Three of these isolators carry an action camera of up to 160 g above the deck of a small quadcopter and keep rotor vibration out of its picture. Each joins a lower plate 3.5 mm thick and an upper plate 2 mm thick, which lie 7.5 mm apart face to face and have 7.5 mm holes in line. A 2.5 mm safety screw runs down the axis through both plates and must not touch the isolator in normal flight. In a full climb one isolator carries up to 4 N. It is fitted by hand without glue; 9,000 are made a year.

Isolation needs a soft spring that also holds itself in both plates. A hollow ball does this: 14.4 mm across, with a 10.4 mm room inside, so its wall is 2 mm at the middle and bends as well as compresses. Solid rubber of that size would be much stiffer.

Necks of 7.5 mm fill the plates' holes. Flanges of 11.6 mm, 1 mm thick, overlap each hole by about 2 mm and snap through by hand. The 4.5 mm bore leaves 1 mm all round the safety screw.

Silicone is soft and stretches far, which the process needs: the ball is compression moulded in a mould split through its axis, then stripped off a core pin, and its 4.5 mm bore must open to 10.4 mm on the way. Stiffness under a real camera is still to be tested.

The part in CadQuery (millimetres):

```python
"""Damper."""

import cadquery as cq

DECK_T = 3.5
BALL_D, BALL_H, BALL_SEAT_D = 14.4, 7.5, 11
NECK_D, DAMPER_BORE_D, BALL_ROOM_D = 7.5, 4.5, 10.4
FLANGE_D, FLANGE_T = 11.6, 1
SHELF_T = 2


def damper_section(hollow=False):
    """Half the section of the ball, or of the room in it; z = 0 is the lower plate's upper face."""
    low, high = -DECK_T - FLANGE_T, BALL_H + SHELF_T + FLANGE_T
    if hollow:
        r, lip = DAMPER_BORE_D / 2, 1.2
        return (
            cq.Workplane("XZ")
            .polyline([(r + lip, BALL_H - lip), (r, BALL_H - lip), (r, high), (0, high), (0, low), (r, low), (r, lip), (r + lip, lip)])
            .threePointArc((BALL_ROOM_D / 2, BALL_H / 2), (r + lip, BALL_H - lip))
            .close()
        )
    neck, flange, seat = NECK_D / 2, FLANGE_D / 2, BALL_SEAT_D / 2
    return (
        cq.Workplane("XZ")
        .polyline([(seat, BALL_H), (neck, BALL_H), (neck, high - FLANGE_T), (flange, high - FLANGE_T), (flange, high), (0, high),
                   (0, low), (flange, low), (flange, -DECK_T), (neck, -DECK_T), (neck, 0), (seat, 0)])
        .threePointArc((BALL_D / 2, BALL_H / 2), (seat, BALL_H))
        .close()
    )


damper = damper_section().revolve(360, (0, 0), (0, 1))
damper = damper.cut(damper_section(hollow=True).revolve(360, (0, 0), (0, 1)))

result = damper
```
